Background: the battery leads of a quadcopter run aft under its top plate. If they hang loose, they can swing out into a propeller. This clip keeps them on the centre line.

Datum: the top plate's underside, midway between two posts; z up.

- Posts: hexagons, 5 mm across flats, at x = ±12, flats facing each other, 20 mm long down to the deck below. They are the only support, and the clip is pushed down over them before the top plate goes on.
- Leads: two, silicone-covered, 3.5 mm across, side by side, running fore and aft. They go in from above without tools; over the clip the top plate has a window, 8 mm wide at the posts' line.
- The clip may touch the top plate, but must leave at least 8 mm free above the deck.
- Load: the leads' own weight, shaken in flight.
- Make 5,000 a year.

The leads must snap in and the posts must be gripped, and one TPU moulding does both. A bridge joins two sleeves. In its middle is a channel 7.6 mm wide and 5.6 mm high, for two leads of 3.5 mm. Its mouth is only 3 mm wide, so each lead is squeezed through. The mouth faces up, so the leads go in from above, and it is too narrow for them to drop out by their own weight.

The sleeves' hexagonal bores are 4.7 mm across flats and stretch over the 5 mm posts. They run the clip's whole height of 9.8 mm, so it can't rock and about 10 mm stays free below. The outside of 7 mm leaves about 0.8 mm of wall at the hexagon's corners, thin enough to stretch by hand. A lead-in at the lower end helps it on.

The channel runs fore and aft and the sleeves upright, so the mould opens along the channel and one slide forms the bores.

CAD program (build123d, mm):

```python
"""Lead clip. The origin is midway between the posts at the clip's lower end, 9.8 below the top plate's underside; z up."""

import math
from build123d import *

STANDOFF_AF = 5
STANDOFF_X = 12
TAIL_POST_TURN = 30
EYE_AF = STANDOFF_AF - 0.3
LEAD_IN = 0.4
CLIP_T = 4.2
CLIP_H = 9.8
CLIP_SLEEVE_D = 7
CLIP_SHOULDER = (7.8, 4.8, 0.6)
CLIP_CROWN = (4, CLIP_H, 2)
CLIP_BORE_W = 7.6  # two silicone leads of 14 AWG, side by side
CLIP_BORE_H = 5.6
CLIP_BORE_Z = 5.6
CLIP_MOUTH = 3
STANDING = (Align.CENTER, Align.CENTER, Align.MIN)


def flipped(corners, sx=1, sy=1):
    return [(sx * x, sy * y, r) for x, y, r in corners]


def whole(half):
    """The corners of an outline that is symmetric about the y axis."""
    return half + flipped([c for c in reversed(half) if c[0]], sx=-1)


def blends(corners):
    """Anticlockwise round an outline, each corner's arc: its start, end, centre and radius (negative if hollow)."""
    if sum(a[0] * b[1] - b[0] * a[1] for a, b in zip(corners, corners[1:] + corners[:1])) < 0:
        corners = corners[::-1]
    points, arcs = [Vector(x, y) for x, y, _ in corners], []
    for k, corner in enumerate(points):
        come, go = (corner - points[k - 1]).normalized(), (points[(k + 1) % len(points)] - corner).normalized()
        turn = math.atan2(come.cross(go).Z, come.dot(go))
        radius = math.copysign(corners[k][2], turn)
        leg = radius * math.tan(turn / 2)
        start = corner - come * leg
        arcs.append((start, corner + go * leg, start + Vector(-come.Y, come.X) * radius, radius))
    return arcs


def rounded(corners, plane=Plane.XY):
    """A sketch of the outline through the corners, each with its radius."""
    arcs = blends(corners)
    with BuildSketch(plane) as sketch:
        with BuildLine():
            for before, (start, end, _, radius) in zip(arcs[-1:] + arcs, arcs):
                Line(before[1], start)
                if radius:
                    RadiusArc(start, end, -radius)
        make_face()
    return sketch.sketch


def pair(x, y):
    return [(x, y), (-x, y)]


def eye_bores(height):
    """The bores of the two eyes that grip the standoffs, with a lead-in at the lower end."""
    with BuildPart() as bores:
        for z, flare in ((0, LEAD_IN), (2 * LEAD_IN, 0), (height, 0)):
            with BuildSketch(Plane.XY.offset(z)):
                with Locations((STANDOFF_X, 0)):
                    RegularPolygon(EYE_AF / 2 + flare, 6, major_radius=False, rotation=TAIL_POST_TURN)
        loft(ruled=True)
        mirror(about=Plane.YZ)
    return bores.part


side = whole([(STANDOFF_X, 0, 0), (STANDOFF_X, CLIP_SHOULDER[1], 0), CLIP_SHOULDER, CLIP_CROWN])
with BuildPart() as clip:
    extrude(rounded(side, Plane.XZ), CLIP_T / 2, both=True)
    with BuildSketch(Plane.XZ):
        with Locations((0, CLIP_BORE_Z)):
            SlotOverall(CLIP_BORE_W, CLIP_BORE_H)
            Rectangle(CLIP_MOUTH, CLIP_H, align=(Align.CENTER, Align.MIN))
    extrude(amount=CLIP_T, both=True, mode=Mode.SUBTRACT)
    with Locations(*pair(STANDOFF_X, 0)):
        Cylinder(CLIP_SLEEVE_D / 2, CLIP_H, align=STANDING)
    add(eye_bores(CLIP_H), mode=Mode.SUBTRACT)

result = clip.part
```
